Two of these carry a free-standing robot cell of about 560 kg, one near each end of its plinth. Each passes the load from the frame to two levelling feet, or to two castors when the cell is moved.

Requirements, from the middle of the part, x along the cell and y across:

- It is welded between two frame rails whose inner faces lie at y = ±295 mm.
- Levelling feet with M16 studs stand at x = −55, y = ±225. A welded nut under the part carries each; a second nut locks it from above.
- Castors with M20 threaded stems are at x = 55, y = ±225. They are screwed down from above to lift the cell.
- One foot may carry 5 kN when the arm reaches over a corner. A castor carries 3 kN at most, with the arm folded.
- Hands reach in from below.
- Indoors, coated after welding. 400 a year.

A 5 kN load 70 mm from one rail, on a 590 mm span, bends the part by 5,000 × 70 × 520 / 590 = 308 N m. I use a flat S235 plate, 200 × 590 × 15 mm. Across the row of holes 162 mm of width is left, so the stress is 308,000 / 6,090 = 51 MPa. Near the loaded hole it will be higher, but S235 has room for that.

The thickness also serves the castors: their M20 threads are tapped straight into the plate, with 15 mm of engagement, and need no nuts. The levelling studs pass 17.5 mm clearance holes, because their nuts do the carrying.

The outline is plasma-cut, which suits thick plate with an edge that goes into a weld. The holes are drilled so that threads and studs run true. The rim of the underside is broken by 0.4 mm for the hands that reach under it.

The part in CadQuery (millimetres):

```python
"""Foot plate."""

import cadquery as cq

EDGE_BREAK = 0.4  # on the cut edges of sheet and plate that a hand meets
CLEAR = {3: 3.4, 4: 4.5, 5: 5.5, 6: 6.6, 8: 9, 10: 11, 12: 13.5, 16: 17.5}
PLINTH_W = 750
FRAME_W = 80
INNER_W = PLINTH_W - 2 * FRAME_W
FOOT_PLATE_W = 200
FOOT_PLATE_T = 15
LEVELLER_AT = (-55, 225)
CASTOR_AT = (55, 225)
CASTOR_M = 20

LEVELLER_HOLES, CASTOR_HOLES = ([(x, side * y) for side in (-1, 1)] for x, y in (LEVELLER_AT, CASTOR_AT))

result = (
    cq.Workplane("XY")
    .box(FOOT_PLATE_W, INNER_W, FOOT_PLATE_T, centered=(True, True, False))
    .edges("|Z")
    .fillet(2)
    .faces("<Z")
    .edges()
    .chamfer(EDGE_BREAK)
    .faces(">Z")
    .workplane(origin=(0, 0, FOOT_PLATE_T))
    .pushPoints(LEVELLER_HOLES)
    .hole(CLEAR[16])
    .pushPoints(CASTOR_HOLES)
    .hole(CASTOR_M)
)
```
